- Removable front cover of a 100 A panel breaker. Taking it off opens the accessory pockets; handle and test button stay behind.
- Datum: the breaker's centreline and load end; heights from the deck that it sits on.
- Deck: free from 42.3 to 110 mm, 76 wide, 33 of height, with 2.6 pilot holes at ±33/47.4 and ±25/99.
- Handle: axis at 70.5, 25 below the deck. Its shield is 15 wide at radius 39. The grip, 12.2 x 7.8, stands 2.8 off the handle's radius on the line side and reaches 61.5 from the axis. From upright the handle swings 11.7° towards the line end and 16.5° back. Tripped, its middle crosses the cover's face at 74.8, which must be readable.
- Test button: 12.7 x 4 at 46.4, on a flange that springs push up with 4 N. It must stop 15 above the deck.
- Trip bar's finger: 19.4 wide, comes from the load end through the cover's wall to 47.5, under the button, and swings up to 10.3 above the deck. It must move freely.
- Accessory wires leave by gaps in the case sides, 17 wide at 75.3, from the deck to 14 below. Recesses round them, 29.2 wide narrowing to 21.2, go 9.6 deep.
- Live parts and arcs inside, 40 °C air outside.
- 100,000 a year.

The cover has to close the front round a moving handle and still come off without disturbing it. I mould it in flame-retardant polycarbonate, which insulates and does not feed a fire, with walls mostly 2 mm thick.

The roof stands 17 above the deck, so its underside, at 15, is the stop for the button's flange. The button's opening leaves about 0.2 on each side.

The handle slot is 13 wide at its inner rim, about 0.4 clear of the grip on each side. A collar under it follows the shield at 0.3, except at two notches, so little can get in past the handle. An arch round the slot rises to 20.5, and a shallow groove across it at 74.8 marks the tripped position.

The cover lifts straight off only with the handle tripped. At the ends of its swing the grip's tip leans past the slot's inner rim, by about 2 mm at the line end and 4 mm at the load end, so press the test button before taking the cover off.

Side tabs reach 9.5 down into the wire gaps. They cover the upper part and leave 14 - 9.5 = 4.5 mm for the wires.

The four screw seats lie at least 3 below the face, which sinks the 2.4 mm heads.

The model, in CadQuery:

```python
"""Auxiliary cover. Heights count from the breaker's back, so the deck lies at 67."""

import cadquery as cq

DRAFT = 0.6
WIDTH, LENGTH, PITCH = 76, 130, 25
SIDES = (-1, 1)
DECK = 67
BROW = 80
NOSE = 84
RIDGE = 87.5
NOSE_Y = 42.5
BROW_Y = 87.5
AUX_END = 105.5
SCREW_HOLE = 3.2
SCREW_WELL = 6.2
NOSE_SCREWS, NOSE_SEAT = [(s * 33, 47.4) for s in SIDES], 81
BROW_SCREWS, BROW_SEAT = [(s * PITCH, 99) for s in SIDES], 76.5
AUX_WALL, TAB_Z, TAB_Y, TAB_W = 2, 57.5, 75.3, 29
FILM_T, NAMEPLATE = 0.25, [(37, 90), (37, 102), (19.5, 102), (16.5, 97)]
INDEX_Y, PADLOCK_Y = 74.8, (78.5, 84)
SLOT_W, SLOT_Y, SURROUND_CORE = 13, (56, 86.4), (20.6, (51, 78))
BUTTON_Y = 46.4
BUTTON_L = 4
LEVER = (70.5, 42)
SHIELD_R = 39
SHIELD_W = 15
FINGER_W = 19.4


def pad(width, ys, zs, xs=(0,), taper=DRAFT):
    """Drafted pads or pockets, one at each x, that narrow from the first height to the second."""
    return (
        cq.Workplane("XY", origin=(0, 0, zs[0]))
        .pushPoints([(x, (ys[0] + ys[1]) / 2) for x in xs])
        .rect(width, ys[1] - ys[0])
        .extrude(zs[1] - zs[0], taper=taper)
    )


def posts(d, places, zs, taper=DRAFT):
    """Drafted bosses or holes that narrow from the first height to the second."""
    return (
        cq.Workplane("XY", origin=(0, 0, zs[0]))
        .pushPoints(places)
        .circle(d / 2)
        .extrude(zs[1] - zs[0], taper=taper)
    )


def about(middle, length):
    return middle - length / 2, middle + length / 2


def both_sides(edge):
    return [*edge, *[(-x, y) for x, y in reversed(edge)]]


def shield_room():
    half = SHIELD_W / 2 + 1.1
    return (
        cq.Workplane("YZ", origin=(-half, 0, 0))
        .moveTo(*LEVER)
        .circle(SHIELD_R + 0.3)
        .extrude(2 * half)
        .union(pad(SHIELD_W + 2.4, PADLOCK_Y, (DECK, NOSE - 1)))  # notches for a padlock clip
        .union(pad(FINGER_W + 1.2, about(NOSE_Y, 4), (DECK, BROW - 1.5)))  # for the trip bar's finger
    )


def aux_openings():
    return (
        cq.Workplane("YZ", origin=(-SLOT_W, 0, 0))
        .polyline([(SLOT_Y[0], RIDGE + 1), (SLOT_Y[0] + 2.2, 74), (SLOT_Y[1] - 0.2, 74), (SLOT_Y[1], RIDGE + 1)])
        .close()
        .extrude(2 * SLOT_W)
        .intersect(pad(SLOT_W + 0.2, (0, LENGTH), (RIDGE + 1, DECK)))
        .union(pad(SLOT_W + 0.2, about(BUTTON_Y, BUTTON_L + 0.5), (RIDGE, NOSE - AUX_WALL)))
        .union(posts(SCREW_WELL, NOSE_SCREWS, (NOSE, NOSE_SEAT)))
        .union(posts(SCREW_WELL, BROW_SCREWS, (NOSE, BROW_SEAT)))
    )


# arched handle surround with sloping flanks
cover = (
    cq.Workplane("YZ", origin=(-PITCH / 2, 0, 0))
    .moveTo(NOSE_Y + 0.2, NOSE + 0.8)
    .threePointArc((LENGTH / 2, RIDGE), (BROW_Y - 0.2, NOSE + 0.8))
    .lineTo(BROW_Y, NOSE)
    .lineTo(NOSE_Y + 0.2, NOSE)
    .close()
    .extrude(PITCH)
    .intersect(pad(PITCH, (0, LENGTH), (NOSE, RIDGE + 1), taper=45))
)

body = (
    cq.Workplane("XY", origin=(0, (NOSE_Y + AUX_END) / 2, DECK))
    .placeSketch(cq.Sketch().rect(WIDTH - 0.2, AUX_END - NOSE_Y).vertices().fillet(0.8))
    .extrude(NOSE - DECK, taper=DRAFT)
)
cover = cover.union(body).cut(pad(2 * WIDTH, (BROW_Y, LENGTH), (NOSE, BROW), taper=5))

# recess of the nameplate
recess = cq.Workplane("XY", origin=(0, 0, BROW)).polyline(both_sides(NAMEPLATE)).close().extrude(-2 * FILM_T)
cover = cover.cut(recess)

for end, face in ((AUX_END, BROW), (BROW_Y, NOSE)):
    cover = cover.cut(
        pad(WIDTH - 0.2 - 2 * AUX_WALL, (NOSE_Y + 1.4, end - AUX_WALL), (DECK, face - AUX_WALL))
    )

cover = (
    cover.cut(pad(*SURROUND_CORE, (NOSE - AUX_WALL, NOSE)))
    .union(pad(SHIELD_W + 1.6, (SLOT_Y[0] - 1, BROW_Y), (NOSE, 74)))  # collar of the handle slot
    .union(pad(3, (BROW_SCREWS[0][1], AUX_END - 1), (BROW - 1, DECK), [x for x, _ in BROW_SCREWS]))
    .cut(shield_room())
)

for places, face, seat in ((NOSE_SCREWS, NOSE, NOSE_SEAT), (BROW_SCREWS, BROW, BROW_SEAT)):
    cover = (
        cover.union(posts(9, places, (face - 1, seat - AUX_WALL)))
        .union(posts(7.6, places, (seat, DECK)))
        .cut(posts(SCREW_HOLE, places, (seat, DECK), -DRAFT))
    )

cover = cover.cut(aux_openings())
cover = cover.cut(pad(PITCH, about(INDEX_Y, 1.2), (RIDGE, RIDGE - 0.8)))  # index of the tripped position

# side tabs
y0, y1 = about(TAB_Y, TAB_W)
tabs = (
    cq.Workplane("YZ", origin=(-WIDTH / 2, 0, 0))
    .polyline([(y0, DECK), (y0 + 4, TAB_Z), (y1 - 4, TAB_Z), (y1, DECK)])
    .close()
    .extrude(WIDTH)
    .edges("|X and <Z")
    .fillet(2)
    .intersect(pad(AUX_WALL, (0, LENGTH), (DECK, TAB_Z), [s * (WIDTH - 0.2 - AUX_WALL) / 2 for s in SIDES]))
)

result = cover.union(tabs)
```
